Datum: mounting face, positive rearward, mm.
- Carries a 1 kW servo motor on its machine, holds the front bearing and passes 80 W of heat.
- Machine: 95 H7 through bore; four M8 on a 115 circle at 45°; flange 100 square.
- Housing: front end at 14, bore 90.
- Bearing 25 x 52 x 15, front face at 7, standing 0.2 proud at the rear. A clamp plate behind it uses three M3 on a 73 circle. The 33.6 inner ring must be reachable from the front for pressing.
- Seal cap: 80.92 across, back at 5, three M3 at the same places. Its 37 mm seal must stop at 5.
- Four M4 x 90 screws, heads 7 x 4, at (44.5, -28.5) and each 90° on, ends at 97.
- Loads: 730 N radial, 188 N axial, 9.54 N m.
- IP65; 20,000 a year.

One piece has to hold the spigot, bearing seat and housing register, so I die-cast it in A380 and turn those faces with 0.6 mm of stock.

The plate is 10 mm thick. The spigot is 94.98 mm over 3.7 mm of cylinder. Screws 90 mm long that end at 97 put their heads' seats at 7, so notches sink the heads 3 mm below the mounting face.

Between seal and bearing a web is left with a 34.5 mm hole. A press tool reaches the 33.6 mm inner ring through it, and its edge still stops the 37 mm seal. The turned length ends at 21.8, which leaves the bearing 0.2 proud for its clamp.

Six pockets lighten the back. The ribs between them are 6.5 mm at the M3 screws and 3 mm elsewhere. Each M3 place is drilled from both sides and the holes meet, so the front screws need sealing. The register is 89.96 mm with a 2 mm O-ring groove.

The part in build123d (millimetres):

```python
"""Front flange."""

from functools import cache
from math import cos, radians, sin, tan
from build123d import *

FRAME = 100
HALF = FRAME / 2
STOCK = 0.6  # left on cast faces that are machined
DRAFT, CORE_DRAFT = 1, 2.5
LEAD_IN = 0.5
TAP_DRILL = {3: 2.5, 4: 3.3, 6: 5}
CLEAR = {3: 3.4, 4: 4.5}
MOUNT_PCD, MOUNT_D, EDGE_BREAK = 115, 9, 0.4
RING_D, RING_H = 88, 5  # the spigot's crest
SPIGOT_D, SPIGOT_H = 94.98, 4.1
PLATE_T, PLATE_CORNER = 10, 10
RECESS_D, RECESS_AT = 81, 5
NOTCH_W, NOTCH_AT = 11, 7
TIE_X, TIE_Y = 44.5, -28.5  # the right-hand one of four tie screws
RETAINER_PCD, RETAINER_THREAD = 73, (3, 8, 9)  # each hole is tapped from the front for the seal carrier, and from the rear for the retainer
WEB_T, HUB_D, RIB_T, SCREW_RIB_T = 3.5, 60, 3, 6.5
NECK_CORES = [[(48.3, 9.5, 1.2), (48.3, 31.2, 3), (33.9, 31.2, 1.2), (42.5, 20, 30)], [(48.3, -9.5, 1.2), (41.2, -21.7, 1.5), (48.3, -21.7, 1.5)]]  # corners and their radii, on each side
NECK_SLOTS = [(47.2, 0, 30, 2.9, 8.5), (47.15, 45, 9, 2.6, 7), (47.3, -32, 16, 2.6, 6)]  # radius, angle, length, width and depth
FRONT_REGISTER_D, FRONT_REGISTER_BORE = 90, 83
REGISTER_PLAY = 0.04
GROOVE_W = 2
GROOVE_DEPTH = 1.15
GROOVE_FROM_FACE = 1.8
HOUSING_AT = 14
RELIEF_R, RELIEF_EDGE = 7.8, 4.5  # room for M8 socket screws on ISO 7092 washers
FRONT_BEARING, FRONT_BEARING_AT = (25, 52, 15, 33.6), 7  # 6205, sealed
RETAINER_AT = FRONT_BEARING_AT + FRONT_BEARING[2]
NIP = 0.2  # the outer ring stands proud of its hub, so that the retainer clamps it with 850 N
FLANGE_L = RETAINER_AT - NIP
SEAL_STOP_D = 34.5
SEAL_STOP_T = 1.2
BEARING_RELIEF_D = 45
UPRIGHT = (Align.CENTER, Align.CENTER, Align.MIN)


def polar(r, angle):
    return r * cos(radians(angle)), r * sin(radians(angle))


def lean(depth, angle=CORE_DRAFT):
    return depth * tan(radians(angle))


def level(z, facing=1):
    """A sketch plane across the axis."""
    return Plane((0, 0, z), x_dir=(1, 0, 0), z_dir=(0, 0, facing))


def outline(points, plane=Plane.XY):
    """A closed sketch through (u, v), or (u, v, corner radius)."""
    with BuildSketch(plane) as sketch:
        with BuildLine():
            Polyline([p[:2] for p in points], close=True)
        make_face()
        for u, v, radius in (p for p in points if len(p) == 3):
            fillet(sketch.vertices().sort_by_distance((u, v, 0))[0], radius)
    return sketch.sketch


def section(points):
    """A half section through (radius, z), to revolve about the axis."""
    return outline(points, Plane.XZ)


def tube(outside, bore, start, end):
    return section([(bore / 2, start), (outside / 2, start), (outside / 2, end), (bore / 2, end)])


@cache
def tapped_hole(size, thread, drilled):
    """The room of a blind tapped hole, from z = 0 downward."""
    core = TAP_DRILL[size] / 2
    with BuildPart() as hole:
        revolve(section([(0, 0), (size / 2, 0), (size / 2, -thread), (core, -thread), (core, -drilled), (0, -drilled - lean(core, 20))]), Axis.Z)
    return hole.part


TIES = [(TIE_X, TIE_Y), (-TIE_Y, TIE_X), (-TIE_X, -TIE_Y), (TIE_Y, -TIE_X)]
MOUNTS = [polar(MOUNT_PCD / 2, 45 + 90 * k) for k in range(4)]
RETAINER_SCREWS = [polar(RETAINER_PCD / 2, 120 * k) for k in range(3)]


def housing_outline(z):
    """The square with its corners relieved for the mounting bolts."""
    side = 2 * (HALF - MOUNTS[0][0] + RELIEF_R)
    with BuildSketch(level(z)) as sketch:
        Rectangle(FRAME, FRAME)
        with GridLocations(FRAME, FRAME, 2, 2):
            RectangleRounded(side, side, RELIEF_R, mode=Mode.SUBTRACT)
        fillet([v for v in sketch.vertices() if max(abs(v.X), abs(v.Y)) > HALF - 0.01], RELIEF_EDGE)
    return sketch.sketch


def register(diameter, face, length):
    """From a joint face along its register to the end; length is negative toward the front."""
    r, way = (diameter - REGISTER_PLAY) / 2, 1 if length > 0 else -1
    return [(r, face), (r, face + length - way * LEAD_IN), (r - LEAD_IN, face + length)]


FLANGE_FACE = [(RECESS_D / 2 + LEAD_IN, -RING_H), (RING_D / 2, -RING_H), (SPIGOT_D / 2 - EDGE_BREAK, -SPIGOT_H), (SPIGOT_D / 2, EDGE_BREAK - SPIGOT_H), (SPIGOT_D / 2, 0), (0.72 * FRAME, 0)]
RECESS = [(RECESS_D / 2 + LEAD_IN, -RING_H), (RECESS_D / 2, -RING_H + LEAD_IN), (RECESS_D / 2, RECESS_AT), (SEAL_STOP_D / 2, RECESS_AT)]
FRONT_BEARING_SEAT = [(FRONT_BEARING[1] / 2 + LEAD_IN, FLANGE_L), (FRONT_BEARING[1] / 2, FLANGE_L - LEAD_IN), (FRONT_BEARING[1] / 2, FRONT_BEARING_AT),
                      (BEARING_RELIEF_D / 2, FRONT_BEARING_AT), (BEARING_RELIEF_D / 2, RECESS_AT + SEAL_STOP_T), (SEAL_STOP_D / 2, RECESS_AT + SEAL_STOP_T)]
FRONT_REGISTER = register(FRONT_REGISTER_D, HOUSING_AT, FLANGE_L - HOUSING_AT)
FRONT_GROOVE_AT = HOUSING_AT + GROOVE_FROM_FACE


def neck_cores():
    with BuildPart() as cores:
        for corners in NECK_CORES:
            extrude(outline([(x, -y, radius) for x, y, radius in corners], level(HOUSING_AT + STOCK, -1)), HOUSING_AT - 2, dir=(0, 0, -1), taper=CORE_DRAFT)
        for radius, angle, length, width, depth in NECK_SLOTS:
            with BuildSketch(level(HOUSING_AT + STOCK, -1)):
                with PolarLocations(radius, 1, -angle):
                    SlotOverall(length, width, rotation=90)
            extrude(amount=depth, taper=CORE_DRAFT)
    return cores.part


@cache
def flange_casting():
    ring, end, floor = -RING_H - STOCK, FLANGE_L + STOCK, RECESS_AT + WEB_T
    spigot_r, register_r = SPIGOT_D / 2 + STOCK, FRONT_REGISTER_D / 2 + STOCK
    bearing_r, recess_r, cavity_r = FRONT_BEARING[1] / 2 - STOCK, RECESS_D / 2 - STOCK, FRONT_REGISTER_BORE / 2
    with BuildPart() as neck:
        extrude(housing_outline(PLATE_T), HOUSING_AT - PLATE_T + STOCK)
        draft(neck.faces().sort_by(Axis.Z)[1:-1], level(PLATE_T), 1.5 * DRAFT)
    # six pockets leave ribs between hub and register
    with BuildPart() as pockets:
        with BuildSketch(level(end, -1)) as mouths:
            Circle(cavity_r)
            Circle(HUB_D / 2, mode=Mode.SUBTRACT)
            with PolarLocations(RETAINER_PCD / 2, 3):
                Rectangle(20, SCREW_RIB_T, mode=Mode.SUBTRACT)
            with PolarLocations(RETAINER_PCD / 2, 3, 60):
                Rectangle(20, RIB_T, mode=Mode.SUBTRACT)
            fillet(mouths.vertices(), 2.5)
        extrude(amount=end - floor, taper=CORE_DRAFT)
        fillet(pockets.edges().group_by(Axis.Z)[0], 1)
    with BuildPart() as casting:
        with BuildSketch(level(PLATE_T, -1)):
            RectangleRounded(FRAME, FRAME, PLATE_CORNER)
        extrude(amount=PLATE_T + STOCK, taper=1.5 * DRAFT)
        chamfer(casting.faces().sort_by(Axis.Z)[0].edges(), STOCK + EDGE_BREAK)
        add(neck.part)
        # ring, register and bearing hub
        revolve(section([(0, ring), (RING_D / 2, ring), (spigot_r - lean(SPIGOT_H), -SPIGOT_H - STOCK / 2, 0.8), (spigot_r, -STOCK), (cavity_r + 1, -STOCK),
                         (cavity_r + 1, HOUSING_AT), (register_r + lean(8, DRAFT), HOUSING_AT), (register_r, end), (0, end)]), Axis.Z)
        # recess and bearing bore; the web between them lets the metal cross and is bored out
        revolve(section([(0, ring), (recess_r, ring), (recess_r - lean(RING_H + RECESS_AT), RECESS_AT - STOCK, 1), (0, RECESS_AT - STOCK)]), Axis.Z, mode=Mode.SUBTRACT)
        revolve(section([(0, end), (bearing_r, end), (bearing_r - lean(FRONT_BEARING[2]), FRONT_BEARING_AT + STOCK, 1), (0, FRONT_BEARING_AT + STOCK)]), Axis.Z, mode=Mode.SUBTRACT)
        # notches for the tie screws
        with BuildSketch(level(ring)):
            with PolarLocations(0, 4):
                with Locations((TIE_X + NOTCH_W / 2, TIE_Y)):
                    SlotCenterToCenter(NOTCH_W, NOTCH_W + 2 * lean(RING_H - 2))
        extrude(amount=NOTCH_AT - ring, taper=CORE_DRAFT, mode=Mode.SUBTRACT)
        # the mounting holes are cored, and so are the neck and the tie screws' holes
        with BuildSketch(level(-STOCK)):
            with Locations(*MOUNTS):
                Circle(MOUNT_D / 2 - STOCK / 2)
        extrude(amount=PLATE_T + STOCK, taper=CORE_DRAFT, mode=Mode.SUBTRACT)
        with PolarLocations(0, 4):
            add(neck_cores(), mode=Mode.SUBTRACT)
        with BuildSketch(level(HOUSING_AT + STOCK, -1)):
            with Locations(*[(x, -y) for x, y in TIES]):
                Circle(CLEAR[4] / 2 - STOCK / 3)
        extrude(amount=HOUSING_AT + STOCK - NOTCH_AT - 1, taper=CORE_DRAFT, mode=Mode.SUBTRACT)
        add(pockets.part, mode=Mode.SUBTRACT)
    return casting.part


@cache
def make_front_flange():
    far = FLANGE_FACE[-1][0]
    with BuildPart() as flange:
        add(flange_casting())
        revolve(section([(0, -2 * RING_H), (0, RECESS_AT), *RECESS[:0:-1], *FLANGE_FACE, (far, -2 * RING_H)]), Axis.Z, mode=Mode.SUBTRACT)
        revolve(section([(far, HOUSING_AT), *FRONT_REGISTER, *FRONT_BEARING_SEAT, (SEAL_STOP_D / 2, 0), (0, 0), (0, 2 * FLANGE_L), (far, 2 * FLANGE_L)]), Axis.Z, mode=Mode.SUBTRACT)
        revolve(tube(FRONT_REGISTER_D + 1, FRONT_REGISTER_D - 2 * GROOVE_DEPTH, FRONT_GROOVE_AT, FRONT_GROOVE_AT + GROOVE_W), Axis.Z, mode=Mode.SUBTRACT)
        for spots, diameter in ((MOUNTS, MOUNT_D), (TIES, CLEAR[4])):
            with Locations(*spots):
                Hole(diameter / 2)
        with Locations(*RETAINER_SCREWS):
            with Locations(Location((0, 0, RECESS_AT), (180, 0, 0)), (0, 0, FLANGE_L)):
                add(tapped_hole(*RETAINER_THREAD), mode=Mode.SUBTRACT)
        with Locations(*MOUNTS):
            Cone(MOUNT_D / 2 + EDGE_BREAK, MOUNT_D / 2 - EDGE_BREAK, 2 * EDGE_BREAK, align=UPRIGHT, mode=Mode.SUBTRACT)
    return flange.part


result = make_front_flange()
```
